Design the structural part of a folding handle by which an owner lifts a pool robot, full of water, with 250 N at the grip. Take the pivot axis and the robot's middle as datum. Each end turns on a steel spacer, 10 mm across, that spans 182.4 to 190.4 mm from the middle. Round the spacer's inner end a rubber washer takes up 1.6 mm of that span; a steel washer closes the outer end. The legs must pass outside a body that is 180 mm wide each way. A cap, welded on, closes the grip from above into a tube, with its joint 234 mm up. On each shoulder a shell encloses a foam float. Three 3.5 mm screws hold it, driven outward and up at 45 degrees, with their heads seated at 149/260, 213/182 and 212/97 mm out/up, and one 2.9 mm screw driven straight out, 31 mm up. Sun, chlorine and wet hands; 10,000 a year.

The frame is one ASA moulding, for sun and chlorine: a channel with a 3 mm wall, open outward so that slides can core it and the floats can go in. The grip is 31 mm wide over 88 mm, with chamfers below, and flares at 26 degrees into the shoulders.

Each eye is 6.4 mm thick and 26 mm across, with a 10.2 mm bore. Half the load, 125 N, on its net 101 mm² is only 1.2 MPa. Bending governs. Beside the grip, 88 mm out, the channel is open and 18.5 mm deep; 125 N x 99 mm = 12.4 N m gives roughly 25 MPa, about half of what ASA bears. That section needs a pull test.

Tubes inside the channel carry the slanting screws to their seats. The eyes and the holes at the tips run across the mould's opening, so they are drilled in a jig, which saves further slides.

The model, in build123d:

```python
"""Handle frame."""

import functools
import math
from build123d import *

WALL = 2.5
STRONG_WALL = 3
DRAFT = 0.6  # degrees, on bosses, ribs and bores
CLEAR = {2.9: 3.2, 3: 3.4, 3.5: 3.9, 4: 4.5, 4.2: 4.6, 6: 6.4}
HANDLE_ROWS = [(88, 211.5, 88, 230, 88, 257, 31), (108, 210, 110, 234.5, 110, 268, 31.2), (128, 208, 136, 238.5, 136, 273, 31.5), (148, 204.5, 165, 241, 166, 275, 32),
               (166, 198.5, 192, 240, 197, 272.5, 32), (177, 192, 208, 238, 217, 266.5, 31.5), (183, 185.5, 215, 234, 227.5, 253, 31), (188, 178, 217, 223, 230, 230, 30),
               (194, 162, 217, 190, 230, 192, 27.5), (198, 135, 217, 143, 229.5, 143, 24), (200, 105, 217, 105, 228, 105, 20.5), (199, 78, 215, 76, 225, 73, 18),
               (193, 55, 207, 52, 218.5, 47, 16), (186.5, 38, 197, 36, 209, 30, 15), (186, 19, 193, 19, 198, 13, 13.5)]
GRIP_ROWS = [(0, 213, 30), (44, 213, 30), (66, 212.6, 30.2), (88, 211.5, 31.2)]  # x, underside, and half depth before the waist is cut
GRIP_SEAM, GRIP_TOP, NOSE_TIP_X = 234, 243.5, 65
WAIST_X, WAIST_Y, WAIST_LOW, WAIST_FLARE, WAIST_CHAMFER = 44, 15.5, 222, 26, 37  # its flats reach from the lower chamfers up to the seam; flare and chamfer in degrees
NOTCH_X, NOTCH_Z = HANDLE_ROWS[0][2:4]  # the lowest corner of a shell's nose
PAD_PROUD = 4.5
SHOULDER_LAND = 31.65
DIAGONAL = Vector(1, 0, 1).normalized()  # the shells come off, and their screws go in, this way
SHELL_SCREWS = [((100, 211), 69.5), ((194, 163), 26.5), ((199.5, 85), 17)]
TIP_SCREW_Z = 31
TIP_SEAT_X = 186.8
TIP_JOINT_X = 191
EYE_X, EYE_T, EYE_R, EYE_BORE = 184, 6.4, 13, 10.2
UP, DOWN, ACROSS = Vector(0, 0, 1), Vector(0, 0, -1), Vector(1, 0, 0)


def slope(angle=DRAFT):
    return math.tan(math.radians(angle))


def peg(at, way, d, length, draft=DRAFT):
    """A round boss or core pin: d across where it starts, and narrower along its way."""
    if not draft:
        return Solid.make_cylinder(d / 2, length, Plane(at, z_dir=way))
    return Solid.make_cone(d / 2, d / 2 - length * slope(draft), length, Plane(at, z_dir=way))


def rim(length, width, r):
    """A rectangle with round corners, about the origin."""
    face = Face.make_rect(length, width)
    return (face.fillet_2d(r, face.vertices()) if r else face).outer_wire()


def pad(at, way, length, width, r, height, draft=DRAFT, along=ACROSS):
    """A drafted block, rib or pocket: length by width where it starts, and narrower along its way."""
    plane, less = Plane(at, x_dir=along, z_dir=way), height * slope(draft)
    return Solid.make_loft([plane * rim(length, width, r), plane.offset(height) * rim(length - 2 * less, width - 2 * less, r and r - less)], ruled=True)


def flow(rows, count):
    """Rows at even steps, on curves that pass through the given ones and never overshoot them."""
    steps = [math.dist(a, b) for a, b in zip(rows, rows[1:])]
    rates = [[(v - u) / h for u, v in zip(a, b)] for a, b, h in zip(rows, rows[1:], steps)]
    slopes = [rates[0], *([2 * p * q / (p + q) if p * q > 0 else 0 for p, q in zip(a, b)] for a, b in zip(rates, rates[1:])), rates[-1]]
    out = []
    for i in range(count):
        s, k = i * sum(steps) / (count - 1), 0
        while k < len(steps) - 1 and s > steps[k]:
            s, k = s - steps[k], k + 1
        t, h = s / steps[k], steps[k]
        out.append([(1 + 2 * t) * (1 - t) ** 2 * a + t * (1 - t) ** 2 * h * p + t * t * (3 - 2 * t) * b + t * t * (t - 1) * h * q for a, b, p, q in zip(rows[k], rows[k + 1], slopes[k], slopes[k + 1])])
    return out


def arch(foot, across, up, half, rise, shape, sink=0):
    """Points of an arch over foot, from one spring to the other. shape: how full its flank and its crown are, and how far the flank leans in; sink carries it on below the foot."""
    flank, crown, lean = shape
    half, rise, foot = half + sink * lean, rise + sink, Vector(foot) - Vector(up) * sink
    poles = [(half, 0), (half - lean * flank * rise, flank * rise), (crown * half, rise), (0, rise)]
    side = [[sum(math.comb(3, i) * t**i * (1 - t) ** (3 - i) * p[c] for i, p in enumerate(poles)) for c in (0, 1)] for t in (k / 16 for k in range(17))]
    return [foot + Vector(across) * a + Vector(up) * b for a, b in side + [(-a, b) for a, b in side[-2::-1]]]


def vault(arches):
    """The solid under a smooth skin through a row of arches."""
    skin = Face.make_surface_from_array_of_points(arches, tol=0.05, min_deg=3, max_deg=3)
    edge_at = lambda point: min(skin.edges(), key=lambda edge: edge.distance_to(point))
    middle = arches[len(arches) // 2]
    floor = Face.make_surface_from_curves(edge_at(middle[0]), Edge(edge_at(middle[-1]).wrapped.Reversed()))
    ends = [edge_at(points[len(points) // 2]) for points in (arches[0], arches[-1])]
    solid = Solid(Shell([skin, floor, *(Face(Wire([edge, Edge.make_line(edge @ 1, edge @ 0)])) for edge in ends)]))
    return solid.fix()


def prism(outline, way):
    """The solid that a closed outline of points sweeps along a vector."""
    return Solid.extrude(Face(Wire.make_polygon(outline)), Vector(way))


def trimmed(boss, body, way):
    """A boss without the end that stands out of a body that way."""
    return boss.cut(max(boss.cut(body).solids(), key=lambda end: end.center().dot(way)))


def past_lands(half):
    """What lies before and behind a half width."""
    return [pad((0, s * half, 0), (0, s, 0), 600, 600, 0, 5, 0) for s in (-1, 1)]


def both_sides(shape):
    return [shape, shape.rotate(Axis.Z, 180)]


FRAME_SHAPE = (0.7, 0.7, 0.08)


def channel(rows, inset, shape):
    """A loft of arches that spring from just behind the seam. Rows: seam x, z, crown x, z, half depth."""
    sections = []
    for k, (sx, sz, cx, cz, half) in enumerate(rows):
        a, b = rows[max(k - 1, 0)], rows[min(k + 1, len(rows) - 1)]
        up, run = Vector(cx - sx, 0, cz - sz), Vector(b[2] - a[2], 0, b[3] - a[3]).normalized()
        rise = up.length - inset / max(up.normalized().cross(run).length, 0.6)
        sections.append(arch((sx, 0, sz), (0, 1, 0), up.normalized(), half - inset, rise, shape, 1.5 + inset / 3))
    return vault(sections)


@functools.cache
def frame_rows(rim_z):
    """The rows of the right half of the frame, with the rim of the grip at that height."""
    rows = [(x, rim_z, x, low, half) for x, low, half in GRIP_ROWS] + [(sx, sz, ix, iz, half) for ix, iz, sx, sz, _, _, half in HANDLE_ROWS[1:]]
    return flow([(-6, rim_z, -6, *GRIP_ROWS[0][1:]), *rows], 130)


@functools.cache
def past_seam(gap=0):
    """What lies outward of the seam between the frame and the right shell."""
    seam = [Vector(x, -60, z) for x, z, *_ in frame_rows(NOTCH_Z)]
    seam += [seam[-1] + DOWN * 5 * k for k in range(1, 4)]
    line = Edge.make_spline([p + (b - a).normalized().cross(Vector(0, 1, 0)) * gap for a, p, b in zip(seam[:1] + seam, seam, seam[1:] + seam[-1:])])
    a, b = line @ 0, line @ 1
    around = Wire.make_polygon([b, (b.X, -60, -300), (600, -60, -300), (600, -60, 600), (a.X, -60, 600), a], close=False)
    return Solid.extrude(Face(Wire([line, *around.edges()])), (0, 120, 0))


def past_rim(gap=0):
    """What lies outward of the frame's rim, which runs level along the grip, down the nose of the shell, and on along its seam."""
    run = (NOTCH_X - NOSE_TIP_X) / (GRIP_TOP - NOTCH_Z)
    under = [(-50, GRIP_SEAM), (NOTCH_X - run * (GRIP_SEAM - NOTCH_Z), GRIP_SEAM), (NOTCH_X + run * 10, NOTCH_Z - 10), (-50, NOTCH_Z - 10)]
    return past_seam(gap) - prism([(x, -70, z + gap) for x, z in under], (0, 140, 0))


def waist(inset=0):
    """The two faceted scoops that narrow the grip for the hand: a flat between two chamfers, flared at both ends. With inset they reach that much deeper."""
    def section(x):
        y, low, back = WAIST_Y - 1.1 * inset + (abs(x) - WAIST_X) * slope(WAIST_FLARE), WAIST_LOW + inset / 3, 12 * slope(WAIST_CHAMFER)
        foot = y - (GRIP_SEAM - low) * slope(3)
        return Wire.make_polygon([(x, a, z) for a, z in ((foot - back, low - 12), (foot, low), (y, GRIP_SEAM), (y - back, GRIP_SEAM + 12), (60, GRIP_SEAM + 12), (60, low - 12))])
    return both_sides(Solid.make_loft([section(x) for x in (-105, -WAIST_X, WAIST_X, 105)], ruled=True))


@functools.cache
def frame_body(inset=0):
    """The right half of the black frame, or the channel inset behind its skin."""
    rows = frame_rows(GRIP_SEAM)
    return channel(rows[:-1] if inset else rows, inset, FRAME_SHAPE).cut(*waist(inset)).solid()


def shell_screw_seats():
    """Where the heads of a shell's three slanting screws bear."""
    return [Vector(x, 0, z) + DIAGONAL * deep for (x, z), deep in SHELL_SCREWS]


def tip_screw_hole():
    return peg((TIP_SEAT_X - 4, 0, TIP_SCREW_Z), ACROSS, CLEAR[2.9], TIP_JOINT_X - TIP_SEAT_X + 4, 0)


def beside_eye():
    """The room outward of the eye, which bevels the tip of the leg."""
    x, z = EYE_X + EYE_T, HANDLE_ROWS[-1][1] - 0.5
    return prism([(x, -60, -300), (x, -60, z), (x + 6, -60, z + 7), (600, -60, z + 7), (600, -60, -300)], (0, 120, 0))


def eye_bore():
    return peg((EYE_X - 1, 0, 0), ACROSS, EYE_BORE, EYE_T + 2, 0)


def shell_screw_holes():
    """The wells and holes for a shell's screws, from the inner side of the frame."""
    return [peg(seat, -DIAGONAL, 7.2, deep + 30, -DRAFT) + peg(seat, DIAGONAL, CLEAR[3.5], 4, 0) for seat, (_, deep) in zip(shell_screw_seats(), SHELL_SCREWS)]


def oval_place():
    """The face of the oval pad under the shoulder, round the mouth of the first screw."""
    x, z = SHELL_SCREWS[0][0]
    return Pos(x + 1, 0, z - PAD_PROUD) * Rot(0, 4, 0)


def oval_pockets():
    """They core the pad out from the channel, on both sides of the screw's tube"""
    floor = lambda x, length, more: oval_place() * Pos(x, 0, WALL) * rim(length + more, 6.5 + more, 0)
    return [Solid.make_loft([floor(x, length, 0), floor(x, length, 0.6).translate(DIAGONAL * 14)], ruled=True) for x, length in ((-13.5, 2.4), (10, 7))]


@functools.cache
def frame_leg():
    """The right half of the frame as moulded: grip, shoulder, leg and eye."""
    tubes = [peg(seat + DIAGONAL * WALL, -DIAGONAL, 11, deep + 12, -DRAFT) for seat, (_, deep) in zip(shell_screw_seats(), SHELL_SCREWS)]
    room = frame_body(STRONG_WALL)
    gutters = [edge for edge in room.edges() if edge.center().X < NOTCH_X and edge.center().Z < WAIST_LOW and abs(edge.center().Y) > 4 and abs((edge @ 0 - edge @ 1).X) > 8]
    with BuildPart() as leg:
        add(frame_body())
        add(oval_place() * pad((0, 0, 0), UP, 33, 12, 5.9, PAD_PROUD + 1, -15))
        add(oval_pockets(), mode=Mode.SUBTRACT)
        with BuildSketch(Plane.YZ.offset(EYE_X)):
            Circle(EYE_R)
            Rectangle(2 * EYE_R - 1, TIP_SCREW_Z - 8, align=(Align.CENTER, Align.MIN))
        extrude(amount=EYE_T)
        add(room.fillet(STRONG_WALL, gutters), mode=Mode.SUBTRACT)
        add([past_rim(), beside_eye(), *past_lands(SHOULDER_LAND), pad((0, 0, GRIP_SEAM), -ACROSS, 100, 100, 0, 20, 0, UP)], mode=Mode.SUBTRACT)
        # Screw tubes, and the seat of the screw at the tip
        add([trimmed(tube, frame_body(WALL / 2), -DIAGONAL) for tube in tubes])
        add(peg((TIP_JOINT_X, 0, TIP_SCREW_Z), -ACROSS, 6, 3.5, -47) & frame_body(WALL / 2))
        add([*shell_screw_holes(), peg((TIP_SEAT_X, 0, TIP_SCREW_Z), -ACROSS, 6, 3, -47)], mode=Mode.SUBTRACT)
    return leg.part


@functools.cache
def make_handle_frame():
    with BuildPart() as frame:
        add(frame_leg())
        add([tip_screw_hole(), eye_bore()], mode=Mode.SUBTRACT)
        mirror(about=Plane.YZ)
    return frame.part


result = make_handle_frame()
```
